This is the foot of a wheeled parts washer, 2,000 a year, which carries a round tank and rolls on four swivel castors with M10 x 25 stems on a 392 mm square; the load on the wheels is up to 93 kg, and a rough floor may put 455 N on one castor. A steel plate 58 mm across and 2 mm thick lies between each castor and the base, round the head of the nut that takes the stem, and spreads this load. From the centre of the base's underside (y to the rear, z up), the tank's foot stands at z = 38; it is 386 mm across with a 10 mm edge radius, and has two recesses, 33 mm wide at the mouth and 26 mm deep, at 45 and 225 degrees on a 156 mm radius, by which it must be kept from turning. A drain cock 35 mm wide points to the rear at z = 61, ends at y = 257 and is worked from above, and water-based cleaner may drip on everything.

The castors stand well outside the tank, so the base spreads into four lobes. A hollow rotational moulding in HDPE gives this bulk in one piece, with a 5 mm wall and no corrosion.

The socket is 390 mm across at its floor, 2 mm clear of the tank all round, and widens upward so that the tank drops in. Two tapered pegs, 24 mm high, enter the tank's recesses with about 2 mm of play. A notch 72 mm wide at the rear leaves room for the cock and for fingers.

Two ribs in the underside, 52 mm to either side of the diagonal through each stem, stiffen the skin that takes the 455 N. The stems' holes are hexagons, 13 mm across flats, for rivet nuts that cannot turn while a castor is screwed in. They are drilled and then broached. The middle is open, 250 mm across.

CAD program (CadQuery, mm):

```python
"""Base."""

import math

import cadquery as cq

CASTOR_PLACES = [(x, y) for y in (-196, 196) for x in (-196, 196)]
RIVET_HOLE = 13
BASE_WALL = 5
BASE_EDGE = 8
BASE_EYE_R = 125
LOBE_R, LOBE_AT, LOBE_SUNK = 170, 142, 26
WEB_FOOT, WEB_TOP, WEB_H = 270, 222, 94
SOCKET_R, SOCKET_FLOOR, FOOT_EDGE = 195, 38, 10
OVAL_TURN, OVAL_RISE, OVAL_R, OVAL_DEPTH = 24, 26, 60, 2  # two shallow scoops in each lobe
PEG_AT = 156
PEG_R = 14
PEG_H = 24
RIB_R, RIB_FROM, RIB_TO, RIB_ASIDE = 14, 160, 258, 52  # two ribs in the underside carry each castor
NICHE_X = 36


def around(part, turns=(45, 135, 225, 315)):
    """Copies of a part, turned about the Z axis."""
    return [part.rotate((0, 0, 0), (0, 0, 1), turn) for turn in turns]


def above(z):
    """A block that holds everything above a height."""
    return cq.Workplane(origin=(0, 0, z)).box(800, 800, 400, centered=(True, True, False))


def joints(body, *parts):
    """The edges of a body where the faces of its parts meet."""
    own = cq.Compound.makeCompound([e for part in parts for e in part.edges().vals()])
    return body.edges().filter(
        lambda e: own.distance(cq.Vertex.makeVertex(*e.positionAt(0.4).toTuple())) > 0.01
    )


def tub(outline, low, high, corner, edge, skin):
    """A drafted block, 1 mm wider all round at the top, with round corners and edges."""
    x0, x1, y0, y1 = outline
    sides = []
    for plane, a, b in (("XZ", x0, x1), ("YZ", y0, y1)):
        side = cq.Workplane(plane).polyline([(a, low), (b, low), (b + 1, high), (a - 1, high)]).close()
        if skin:
            side = side.offset2D(-skin, "intersection")
        sides.append(side.extrude(400, both=True))
    block = sides[0].intersect(sides[1])
    block = block.edges("not #Z").fillet(corner - skin)
    return block.faces("|Z").edges().fillet(edge - skin)


def post(foot, top, height, edge, skin):
    """A round-topped cone that starts under z = 0."""
    return (
        cq.Workplane("XZ")
        .polyline([(0, -10), (foot - skin, -10), (top - skin, height - skin), (0, height - skin)])
        .close()
        .revolve(360, (0, 0), (0, 1))
        .faces(">Z").edges().fillet(edge - skin)
    )


def capsule(start, length, r):
    """A round-ended rod along X."""
    c = r * math.sqrt(0.5)
    return (
        cq.Workplane(origin=start)
        .moveTo(-r, 0)
        .threePointArc((-c, c), (0, r))
        .lineTo(length, r)
        .threePointArc((length + c, c), (length + r, 0))
        .close()
        .revolve(360, (0, 0), (1, 0))
    )


def ribs(skin):
    return [rib for aside in (-RIB_ASIDE, RIB_ASIDE)
            for rib in around(capsule((RIB_FROM, aside, -1), RIB_TO - RIB_FROM, RIB_R + skin))]


def pegs(skin):
    peg = post(PEG_R + 1.5, PEG_R - 1.5, PEG_H, 7, skin)
    return around(peg.translate((PEG_AT, 0, SOCKET_FLOOR)), (45, 225))


def base_form(skin):
    # the flat flanks between the lobes
    web = (
        cq.Workplane("XZ")
        .polyline([(-WEB_FOOT, -20), (WEB_FOOT, -20), (WEB_TOP, WEB_H), (-WEB_TOP, WEB_H)])
        .close()
    )
    if skin:
        web = web.offset2D(-skin, "intersection")
    web = web.extrude(95, both=True).edges("|Y").edges(">Z").fillet(10 - skin)
    base = web.union(web.rotate((0, 0, 0), (0, 0, 1), 90))

    lobe = cq.Workplane(cq.Plane((LOBE_AT, 0, -LOBE_SUNK), (-1, 0, 0), (0, 0, 1))).sphere(LOBE_R - skin)
    for part in around(lobe):
        base = base.union(part)
    base = base.intersect(above(-5)).cut(cq.Workplane().cylinder(400, SOCKET_R - 12))
    base = (
        base.faces("%SPHERE").edges()
        .filter(lambda e: e.positionAt(0.5).z > 0
                and math.hypot(e.positionAt(0.5).x, e.positionAt(0.5).y) > SOCKET_R - 11)
        .fillet(4 + skin)
    )
    base = base.union(cq.Workplane(origin=(0, 0, -5)).circle(SOCKET_R - 11).extrude(65))
    base = base.intersect(above(skin))
    base = base.faces("<Z").edges().fillet(BASE_EDGE - skin)

    socket = (
        cq.Workplane("XZ")
        .polyline([(0, SOCKET_FLOOR - skin), (SOCKET_R + skin, SOCKET_FLOOR - skin),
                   (SOCKET_R + 3 + skin, 200), (0, 200)])
        .close()
        .revolve(360, (0, 0), (0, 1))
        .faces("<Z").edges().fillet(FOOT_EDGE + skin)
    )
    base = joints(base.cut(socket), base, socket).fillet(7 - skin)

    eye = cq.Workplane().cylinder(200, BASE_EYE_R + skin)  # open middle
    base = joints(base.cut(eye), base, eye).fillet(BASE_EDGE - skin)

    posts = pegs(skin)
    joined = base
    for peg in posts:
        joined = joined.union(peg)
    base = joints(joined, base, *posts).fillet(3 + skin)

    notch = tub((-NICHE_X, NICHE_X, 50, 320), SOCKET_FLOOR - 14, 130, 10, 6, -skin)
    base = joints(base.cut(notch), base, notch).fillet(6.5 - skin)

    rods = ribs(skin)
    grooved = base
    for rod in rods:
        grooved = grooved.cut(rod)
    base = joints(grooved, base, *rods).fillet(7 - skin)

    for turn in (-OVAL_TURN, OVAL_TURN):
        scoop = (
            cq.Workplane()
            .cylinder(70, OVAL_R + skin)
            .translate((LOBE_R + OVAL_R - OVAL_DEPTH, 0, 0))
            .rotate((0, 0, 0), (0, 1, 0), -OVAL_RISE)
            .rotate((0, 0, 0), (0, 0, 1), turn)
            .translate((LOBE_AT, 0, -LOBE_SUNK))
        )
        for part in around(scoop):
            base = base.cut(part)
    return base


rivet_holes = (
    cq.Workplane()
    .pushPoints(CASTOR_PLACES)
    .polygon(6, RIVET_HOLE / math.cos(math.pi / 6))
    .extrude(2 * BASE_WALL)
)

result = base_form(0).cut(base_form(BASE_WALL)).cut(rivet_holes)
```
